In a syringe pump this part takes the push of a lead screw to the plunger, over 31 mm of vertical travel. The datum is the front face of a rail carriage, with x from its middle to the right as seen from the front, y forward and z up from the deck at the lowest position. The carriage has M3 threads at x ±10, z 17 and 32. The 5 mm plunger stands at x 0, y 14, and the screw at x 58, y 14, with a flanged nut (10.2 mm body, two M3 on a 16 mm circle). A 10 mm glass barrel hangs over the plunger from z 46, and a motor shelf lies at z 57 from x 36 on. A screwed guard foot on the deck covers x 16 to 40 from y 14 forward; the guard itself stands at y 27. A 4 × 2 mm magnet faces rearward at x 24, z 6.5. Load: 20 N, or 300 N at a stall. Yearly: 600.

Screw and plunger are 58 mm apart, so the part is a stiff arm with a back plate that bolts to the carriage. It is milled in one piece from aluminium 6061-T6 and anodised black.

The arm is 13 mm high. At the top of the travel it ends at z 44, 2 mm under the glass. The back plate is 7 mm thick, which also leaves 2 mm to the barrel, and it stops at x 30 to pass beside the motor shelf.

A slot from x 12 to 44 lets the arm come down over the guard's foot. Behind it the arm is still 11 mm wide. The weakest place is where the back plate ends: 300 N × 28 mm over 11 × 13²/6 = 310 mm³ is 27 MPa at a stall.

The plunger sits in a 5.1 mm hole, 10 mm deep, held by an M3 set screw from the front. The nut's two M3 threads are turned to 45°. A 2 mm pocket takes the magnet.

CAD program (FreeCAD, mm):

```python
"""Pump slide. Here y starts at the rail's seat and runs rearward: the carriage's front face lies at y = -13, and forward is -y."""

import math

import FreeCAD as App
import Part
from FreeCAD import Vector

UP = Vector(0, 0, 1)
FRONT = Vector(0, -1, 0)
BACK = Vector(0, 1, 0)
SIDES = (-1, 1)
CLEAR = {2.5: 2.9, 3: 3.4, 4: 4.5, 6: 6.6}

CARRIAGE_H = 13
CARRIAGE_HOLES = (15, 20)
NUT_BORE = 10.4
NUT_HOLES = 16
FRAME_SPLIT = 33
PUMP_SCREW_X = 58
SYRINGE_Y = -27
PUMP_CARRIAGE = Vector(0, 0, 24.5)
SLIDE_X, SLIDE_FRONT, SLIDE_T, SLIDE_H, ARM_H, ARM_HOLE = (-14, 69), -38, 7, 37, 13, 10
SLIDE_SCREWS = [
    PUMP_CARRIAGE + Vector(sx * CARRIAGE_HOLES[1] / 2, -CARRIAGE_H - SLIDE_T, sz * CARRIAGE_HOLES[0] / 2)
    for sx in SIDES
    for sz in SIDES
]
PUMP_NUT = Vector(PUMP_SCREW_X, SYRINGE_Y, ARM_H)
NUT_SCREWS = [PUMP_NUT + Vector(1, 1, 0) * (s * NUT_HOLES / 2 / math.sqrt(2)) for s in SIDES]
PUMP_MAGNET = Vector(24, -CARRIAGE_H, ARM_H / 2)
GUARD_FOOT_X = (16, 40)
GUARD_FOOT_Y = -27
PLUNGER_D = 5
PLUNGER_SCREW = Vector(0, SYRINGE_Y - PLUNGER_D / 2 - 8, ARM_H - ARM_HOLE / 2)


def block(x0, x1, y0, y1, z0, z1):
    return Part.makeBox(x1 - x0, y1 - y0, z1 - z0, Vector(x0, y0, z0))


def drill(place, way, d, depth):
    """A hole that opens at the place, towards the given way."""
    return Part.makeCylinder(d / 2, depth, place, way * -1)


start, stop = GUARD_FOOT_X
slide = block(*SLIDE_X, SLIDE_FRONT, -CARRIAGE_H, 0, ARM_H)
slide = slide.fuse(
    block(SLIDE_X[0], FRAME_SPLIT - 3, -CARRIAGE_H - SLIDE_T, -CARRIAGE_H, ARM_H, SLIDE_H)
).removeSplitter()

# clears the guard's foot
foot_depth = GUARD_FOOT_Y + 3 - SLIDE_FRONT
foot = block(start - 4, stop + 4, SLIDE_FRONT - foot_depth, SLIDE_FRONT + foot_depth, 0, ARM_H)
foot = foot.makeFillet(6.5, [e for e in foot.Edges if e.BoundBox.ZLength > ARM_H / 2])

holes = [drill(PUMP_NUT, UP, NUT_BORE, ARM_H)]
holes += [drill(p, UP, 3, ARM_H) for p in NUT_SCREWS]
holes += [drill(p, FRONT, CLEAR[3], SLIDE_T) for p in SLIDE_SCREWS]
holes.append(drill(Vector(0, SYRINGE_Y, ARM_H), UP, PLUNGER_D + 0.1, ARM_HOLE))
holes.append(drill(PLUNGER_SCREW + FRONT, FRONT, 3, 1 + 8 + PLUNGER_D / 2))
holes.append(drill(PUMP_MAGNET, BACK, 4.1, 2))

slide = slide.cut(foot)
for hole in holes:
    slide = slide.cut(hole)

result = slide.removeSplitter()
Part.show(result)
```
